- The block at a robot's wrist where the pitch axis (Z) crosses the tool axis (Y); their crossing is the datum.
- Pitch reducer: seats at Z 32; 56 mm flange, 38 mm pilot 8 long, four M3 on a 48 mm circle.
- Pitch motor's mount: seats at Z −32; 38 mm pilot 3 long, four M3 on a 48 mm circle. A 13 mm shaft joins motor and reducer.
- Tool-roll drive: seats at Y 36; 35 mm body, motor reaching back to Y 7, four M3 on a 42 mm circle. Its 18 × 7 mm socket (X × Y), centred at Y 23.5, stands out to Z −23 and is plugged from the −Z side.
- A 3 mm switch passes through the reducer's flange at Y −24. Its lead leaves through an 8 mm hole in the motor's mount, at Y −23.5.
- Behind the pitch axis, stay within a 43 mm radius.
- On the reducer's side, stay below Z 50, where the yoke's cheek passes.
- Peak torque 20 N m.
- One a year.

Two drives cross here at right angles and must stay square, so all their seats are cut in one block of 6061. It is milled in three set-ups: the reducer's side, the motor's side, then the nose. The back is round with a 32 mm radius, which swings freely inside the 43 mm allowed.

The reducer's flange lies in a 57 mm recess. A 16 mm bore carries the shaft through, and a 35 mm bore in the nose takes the tool-roll motor. The two bores break into each other by 2 mm, which leaves 0.5 mm between the turning shaft and the motor's end. That is the price of a short wrist.

A slot in the nose lets the motor's socket slide in, and a window in the −Z face admits its plug.

The model, in FreeCAD:

```python
"""Wrist body."""

import FreeCAD as App
import Part
from FreeCAD import Vector
from math import cos, radians, sin

WRIST = dict(d=64, near=-32, far=49, nose=36, output=52)
CAN = dict(shelf=3, way=23.5, way_d=8)
WRIST_HOME = dict(d=3, play=0.2)
SIZE_14 = dict(nose_l=14, flange=56, flange_t=6, pilot=38, pilot_l=8, pcd=48, n=4, m=3, phase=45, spare=270)
SIZE_11 = dict(pcd=42, n=4, m=3, phase=45)
PITCH = {3: 0.5}
NY = Vector(0, -1, 0)
UP = Vector(0, 0, 1)
DOWN = Vector(0, 0, -1)


def rounded_box(x, y, z, r, way):
    """A box between pairs of coordinates, with its edges along way rounded."""
    box = Part.makeBox(x[1] - x[0], y[1] - y[0], z[1] - z[0], Vector(x[0], y[0], z[0]))
    edges = [e for e in box.Edges if abs((e.Vertexes[1].Point - e.Vertexes[0].Point).dot(way)) > 1e-6]
    return box.makeFillet(r, edges)


def ring(pcd, n, z=0, phase=0):
    return [(pcd / 2 * cos(radians(phase + 360 * k / n)), pcd / 2 * sin(radians(phase + 360 * k / n)), z) for k in range(n)]


def drill(part, points, way, d, depth):
    """Holes along way."""
    for p in points:
        part = part.cut(Part.makeCylinder(d / 2, depth, Vector(*p), way))
    return part


def tap(part, points, way, m, depth):
    """Blind threads, with the core hole two pitches deeper."""
    part = drill(part, points, way, m - PITCH[m], depth + 2 * PITCH[m])
    return drill(part, points, way, m, depth)


def spare_hole(g, z=0):
    return ring(g["pcd"], 1, z, g["spare"])


PITCH_SEAT = WRIST["output"] - SIZE_14["nose_l"] - SIZE_14["flange_t"]
FLANGE_MOUNT = dict(body=35)
SOCKET_SLOT, PLUG_WINDOW = dict(half=10.5, z=(-25, -10), floor=19, r=3), dict(half=10, y=(17, 27.5), depth=9, r=3)


def socket_slot():
    s = SOCKET_SLOT
    return rounded_box((-s["half"], s["half"]), (s["floor"], WRIST["nose"]), s["z"], s["r"], NY)


def plug_window():
    s = PLUG_WINDOW
    return rounded_box((-s["half"], s["half"]), s["y"], (WRIST["near"], WRIST["near"] + s["depth"]), s["r"], UP)


def wrist_profile():
    r, y, z, f = WRIST["d"] / 2, WRIST["nose"], WRIST["near"], 4
    k = f * (1 - cos(radians(45)))
    return Part.Face(Part.Wire([
        Part.Arc(Vector(-r, 0, z), Vector(0, -r, z), Vector(r, 0, z)).toShape(),
        Part.LineSegment(Vector(r, 0, z), Vector(r, y - f, z)).toShape(),
        Part.Arc(Vector(r, y - f, z), Vector(r - k, y - k, z), Vector(r - f, y, z)).toShape(),
        Part.LineSegment(Vector(r - f, y, z), Vector(f - r, y, z)).toShape(),
        Part.Arc(Vector(f - r, y, z), Vector(k - r, y - k, z), Vector(-r, y - f, z)).toShape(),
        Part.LineSegment(Vector(-r, y - f, z), Vector(-r, 0, z)).toShape(),
    ]))


def make_wrist_body():
    """Z is the pitch axis, Y the way of the tool."""
    w, a, b = WRIST, SIZE_14, SIZE_11
    near, far, nose = w["near"], w["far"], w["nose"]
    part = wrist_profile().extrude(Vector(0, 0, far - near))
    part = drill(part, [(0, 0, near)], UP, a["pilot"], CAN["shelf"] + 0.5)
    part = drill(part, [(0, 0, far)], DOWN, a["flange"] + 1, far - PITCH_SEAT)
    part = drill(part, [(0, 0, PITCH_SEAT)], DOWN, a["pilot"], a["pilot_l"] + 1)
    part = drill(part, [(0, 0, far)], DOWN, 16, far - near)
    part = drill(part, [(0, nose, 0)], NY, FLANGE_MOUNT["body"], nose - 6)
    part = part.cut(socket_slot())
    part = part.cut(plug_window())
    part = drill(part, [(0, -CAN["way"], near)], UP, CAN["way_d"], PITCH_SEAT - 12 - near)  # the lead of the pitch's home switch
    part = drill(part, spare_hole(a, PITCH_SEAT), DOWN, WRIST_HOME["d"] + WRIST_HOME["play"], 13)
    part = tap(part, ring(a["pcd"], a["n"], PITCH_SEAT, a["phase"]), DOWN, a["m"], 8)
    part = tap(part, ring(a["pcd"], a["n"], near, a["phase"]), UP, a["m"], 8)
    part = tap(part, [(x, nose, z) for x, z, _ in ring(b["pcd"], b["n"], phase=b["phase"])], NY, b["m"], 8)
    return part.removeSplitter()


result = make_wrist_body()
Part.show(result)
```
